When a ball block is off its rail, one row of 2.381 mm balls lies open along its inner side, and this piece keeps them from falling out. Take the rail's middle plane, the block's middle and the balls' height as datums.

Ball centres are 6.2 out. The raceway's edges are 6.3 out, 1.2 above and below. On the rail, the piece runs in a groove 0.9 wide whose floor is 4.0 out, touching neither rail nor balls. Plastic noses with their backs at 4.7 out support it just beyond the 21.7 mm body.

Slots 0.6 wide lead outward in the end caps, closed by plates 15.85 from the block's middle. Each ends in a pocket, 11.25 to 11.95 out, reaching back to 14.35. Balls are pushed in past the piece at assembly, so it must spring aside about 0.4 and return. The yearly quantity is 200,000.

It must be thin, stiff and springy, which points to 301 stainless spring wire, bent and cut off on a wire former.

At 0.5 mm diameter and 4.45 out, the straight run rests on the noses' backs. It clears the groove's floor and sides by 0.2 and the balls by 0.3. The gap to each raceway edge is 1.96, so a 2.381 ball cannot slip out.

Both ends turn outward on a 2.5 mm radius into legs 15.55 from the block's middle, 0.05 under the plates. The tips turn back on a 1 mm radius, hooking 0.75 behind the wall of each pocket. With the plate so close, the hooks cannot climb out. All four bends lie in one plane, which keeps the forming simple. The force needed to push a ball past is still to be tested.

CAD program (build123d, mm):

```python
"""Retaining wire. The straight run lies on the X axis, and the hooked legs point to +Y."""

from build123d import *

BODY_L = 21.7
WIRE_D, WIRE_Y = 0.5, 4.45  # the straight run lies on the backs of the plastic noses
WIRE_X, WIRE_R = 4.7, 2.5  # its legs lie in the caps, close under the seal plates
HOOK_Y = 11.5
HOOK_R = 1
SIDES = (1, -1)

half = BODY_L / 2 + WIRE_X - WIRE_R
with BuildPart() as wire:
    with BuildLine() as path:
        Line((-half, 0), (half, 0))
        for side in SIDES:
            bend = JernArc((side * half, 0), (side, 0), WIRE_R, side * 90)
            leg = Line(bend @ 1, (side * (half + WIRE_R), HOOK_Y - HOOK_R - WIRE_Y))
            JernArc(leg @ 1, (0, 1), HOOK_R, side * 90)
    with BuildSketch(Plane(path.wire() @ 0, z_dir=path.wire() % 0)):
        Circle(WIRE_D / 2)
    sweep(path=path.wire())

result = wire.part
```
